- One of eight curved bars that form the floor of a grapple shell; soil falls between them.
- Datum: shell pivot, x outward, y up.
- Top: a cross tube, 114.3 mm across, at (126, -14). A 15.88 mm back plate falls outward at 33 degrees, its underside 22.1 mm above the tube's axis, and ends 140 mm out.
- Elbow: centre (218, -234). The floor's outer line runs 111 mm from it, then down a straight leg at 47.5 degrees to the horizontal.
- The cutting edge is 530 mm down the leg. A blade carrier lies outside the line, 22 to 150 mm from the edge.
- A 50 x 12.7 mm cross tie lies flush inside the line, 460 to 510 mm from the edge.
- Load: a lump gripped across three ribs, about 27 kN on each at mid leg.
- Constant rubbing by rubble.
- 2,400 a year.

The cross tie is too thin to prop the bar, so it spans from carrier to tube. The 27 kN, 115 mm from the carrier and 365 mm short of the tube's axis, bends it by 2.4 kN m. A 19.05 mm plate, 33 mm deep there, sees about 680 MPa. S355 would yield, and would wear fast as well, so the rib is 450 HB wear plate, cut by laser and preheated for welding.

Its depth grows from 27 mm near the carrier to 49 mm at the elbow. The inner side there is a 62 mm radius, so rubble slides out.

The toe overlaps the carrier by 45 mm, for a weld along both flanks. At the top the rib's end is hollowed to fit the tube with 0.1 mm of clearance. A step takes the back plate, and beyond it the rib rises flush. A notch 12.7 mm deep holds the cross tie, which also sets the ribs in line for welding.

CAD program (CadQuery, mm):

```python
"""Rib."""

import math
import cadquery as cq

T13 = 12.7
T16 = 15.88
T19 = 19.05
WELD_GAP = 0.1  # round a piece that is welded into a cut hole
TUBE_AT = (126, -14)
TUBE_ROUND = 64
TUBE_D = 114.3
BACK_SLOPE, BACK_LEVEL, BACK_END = 33, 38, 140  # back plate: fall, height over the tube's axis, outer end
SHOULDER_RUN, SHOULDER_R = 145, 100
ELBOW_AT, ELBOW_R = (218, -234), 130
LEG_SLOPE, LEG_LENGTH = 47.5, 530
RIB_ROOT = -36
RIB_BEND = (120, -52, 30)
RIB_THROAT = 62
RIB_TOE = (105, -30)
RIB_HEEL = (165, -46)
TIE_FROM, TIE_WIDTH = 460, 50


def turn(point, angle):
    c, s = math.cos(math.radians(angle)), math.sin(math.radians(angle))
    return point[0] * c - point[1] * s, point[0] * s + point[1] * c


def step(origin, angle, along, across=0):
    x, y = turn((along, across), angle)
    return origin[0] + x, origin[1] + y


def bearing_of(a, b):
    return math.degrees(math.atan2(b[1] - a[1], b[0] - a[0]))


def belt(*rounds):
    """The outline of a belt laid anticlockwise round circles (x, y, r): r < 0 is a hollow, and no r a sharp corner."""
    rounds = [(*c, 0)[:3] for c in rounds]
    following = rounds[1:] + rounds[:1]
    normals = [bearing_of(a, b) - math.degrees(math.acos((a[2] - b[2]) / math.dist(a[:2], b[:2]))) for a, b in zip(rounds, following)]
    outline = cq.Workplane("XY").moveTo(*step(rounds[0], normals[-1], rounds[0][2]))
    for a, b, before, after in zip(rounds, following, normals[-1:] + normals, normals):
        if a[2]:
            sweep = (after - before) % 360 - 360 * (a[2] < 0)
            outline = outline.threePointArc(step(a, before + sweep / 2, a[2]), step(a, before + sweep, a[2]))
        outline = outline.lineTo(*step(b, after, b[2]))
    return outline.close()


def on_back(along, across):
    return step(TUBE_AT, -BACK_SLOPE, along, across)


def on_leg(along, out):
    """From the cutting edge up the leg, and outward from a line that lies T19 outside the floor's outer line."""
    return step(ELBOW_AT, LEG_SLOPE, along - LEG_LENGTH, -ELBOW_R - out)


tube = cq.Workplane("XY").moveTo(*TUBE_AT).circle(TUBE_D / 2 + WELD_GAP).extrude(T19)

# notch for the cross tie
notch = (
    cq.Workplane("XY")
    .rect(TIE_WIDTH + 2 * WELD_GAP, 2 * T13)
    .extrude(T19)
    .rotate((0, 0, 0), (0, 0, 1), LEG_SLOPE)
    .translate((*on_leg(TIE_FROM + TIE_WIDTH / 2, -T19), 0))
)

rib = (
    belt(on_back(0, BACK_LEVEL - T16), on_back(0, RIB_ROOT), (*on_back(*RIB_BEND[:2]), -RIB_BEND[2]), (*ELBOW_AT, -RIB_THROAT), on_leg(*RIB_HEEL), on_leg(*RIB_TOE),
         on_leg(RIB_TOE[0], -T19), (*ELBOW_AT, ELBOW_R - T19), (*on_back(SHOULDER_RUN, TUBE_ROUND - SHOULDER_R), SHOULDER_R - TUBE_ROUND + BACK_LEVEL),
         on_back(BACK_END + WELD_GAP, BACK_LEVEL), on_back(BACK_END + WELD_GAP, BACK_LEVEL - T16))
    .extrude(T19)
    .cut(tube)
    .cut(notch)
)

result = rib
```
